Air from a disc filter has to pass into a fixed ceiling above it without leaking, at up to 20 kPa either way. Measured up from the filter's top face, its hub is 6.2 mm across outside and 7.5 mm long, and the ceiling lies at 9.3 mm, with a 2 mm air hole on the axis. The pocket round the hub narrows from 9.6 mm at the filter to 8.6 mm at the ceiling. A user screws the filter up against the ceiling by hand, and later takes both out without tools; this part must come away with the filter and give the fingers something to pull it by. It is rinsed, wiped with ethanol and steamed at 121 °C. We need 10,000 a year.

Silicone bears the steam and is soft enough to seal by hand force, so I press this as one round cap.

Its bore is 5.8 mm, 0.4 mm under the hub, with a 6.4 mm lead-in; that grip makes it stay on the filter. Outside it tapers from 8.8 to 7.8 mm, because the hub swells the cap. An outside of 9.2 to 8.2 mm would be 0.2 mm clear of the pocket on each side off the filter, but only 0.04 to 0.07 mm on it. Screwed up, its 372 mm³ of rubber would have 371 mm³ of room, so it would press on the pocket's wall and close in on the air hole. The slimmer cap is 0.2 mm clear with the hub in it, and its 320 mm³ fill 86 % of the room, so nothing holds it back when the filter comes out.

The seal is at the top alone. The cap is 9.8 mm high where there is room for 9.3, and the hub's end backs the 2.3 mm of rubber above it, which is squeezed by 0.5 mm or 22 %. The air hole is 2.4 mm, a little wider than the one it meets. The mould parts at the lower face, which keeps flash off the sealing top.

The model, in CadQuery:

```python
"""Filter adapter. A cap on the filter's hub. It seals with its top alone and comes out with the filter, whose top face is at z = -4.3"""

import cadquery as cq

ADAPTER_D, ADAPTER_FOOT_D, ADAPTER_TOP = 7.8, 8.8, 5  # between the two, the hub swells the cap by 0.3
FILTER_T = 4.4
FILTER_Z = -8.7
HUB_D = 6.2
SPIGOT_L = 7.5
FILTER_TOP = FILTER_Z + FILTER_T
STRETCH = 0.4
NIP = 0.5


def turned(*points):
    """A solid of revolution about z, from (diameter, z)."""
    return (
        cq.Workplane("XZ")
        .polyline([(d / 2, z) for d, z in points])
        .close()
        .revolve(360, (0, 0, 0), (0, 1, 0))
    )


rim, top = FILTER_TOP + SPIGOT_L, ADAPTER_TOP + NIP

result = turned(
    (HUB_D + 0.2, FILTER_TOP),
    (ADAPTER_FOOT_D, FILTER_TOP),
    (ADAPTER_D, top),
    (2.4, top),
    (2.4, rim),
    (HUB_D - STRETCH, rim),
    (HUB_D - STRETCH, FILTER_TOP + 0.8),
)
```
